- Shades a small reflective light sensor that looks for foil on a card, about 2 mm in front of it.
- Sensor: 3 mm wide (x), 4 mm long (y) and 2 mm high, soldered to a circuit board. Emitter and receiver are 1.3 mm lenses at y = -1 and +1. Datum: the board's face under the sensor's centre.
- The card can come as close as 3.0 mm to the board and must not touch the hood.
- Screw heads on the board begin at y = ±7.1.
- No load beyond handling; it must be fixed to the board along with the electronic parts.
- Indoor air. Yearly need: 500.

A strip bent down at both ends makes a roof on two legs, and needs no forming tool at this volume. Nickel silver is chosen because it solders as cut, so the hood joins the board without plating or glue.

The strip is 0.3 mm thick, which keeps the roof low: it stands 2.4 mm high, 0.1 mm over the sensor and 0.6 mm short of the card's nearest position. It is 3.4 mm wide, just more than the sensor, and 8 mm long, so the legs stand 1.7 mm beyond the sensor's ends and well inside the screw heads. The inner bend radius is 0.3 mm, equal to the thickness.

Two windows, 1.8 x 2.4 mm, open over the lenses. The 0.8 mm bar between them shades the gap between emitter and receiver. The long sides stay open, so some side light can still enter; this has to be tested under the machine's lamps.

The part in CadQuery (millimetres):

```python
"""Sensor hood. Keeps stray light from the sensor."""

import cadquery as cq

HOOD_W, HOOD_L, HOOD_H, HOOD_T, HOOD_R = 3.4, 8, 2.4, 0.3, 0.3
HOOD_WINDOW, HOOD_WINDOWS = (1.8, 2.4), [(0, y) for y in (-1.6, 1.6)]

hood = (
    cq.Workplane("XY")
    .box(HOOD_W, HOOD_L, HOOD_H, centered=(True, True, False))
    .edges("|X and >Z")
    .fillet(HOOD_R + HOOD_T)
)
cavity = (
    cq.Workplane("XY")
    .box(HOOD_W, HOOD_L - 2 * HOOD_T, HOOD_H - HOOD_T, centered=(True, True, False))
    .edges("|X and >Z")
    .fillet(HOOD_R)
)
windows = (
    cq.Workplane("XY")
    .pushPoints(HOOD_WINDOWS)
    .rect(*HOOD_WINDOW)
    .extrude(HOOD_H)
    .edges("|Z")
    .fillet(0.4)
)

result = hood.cut(cavity).cut(windows)
```
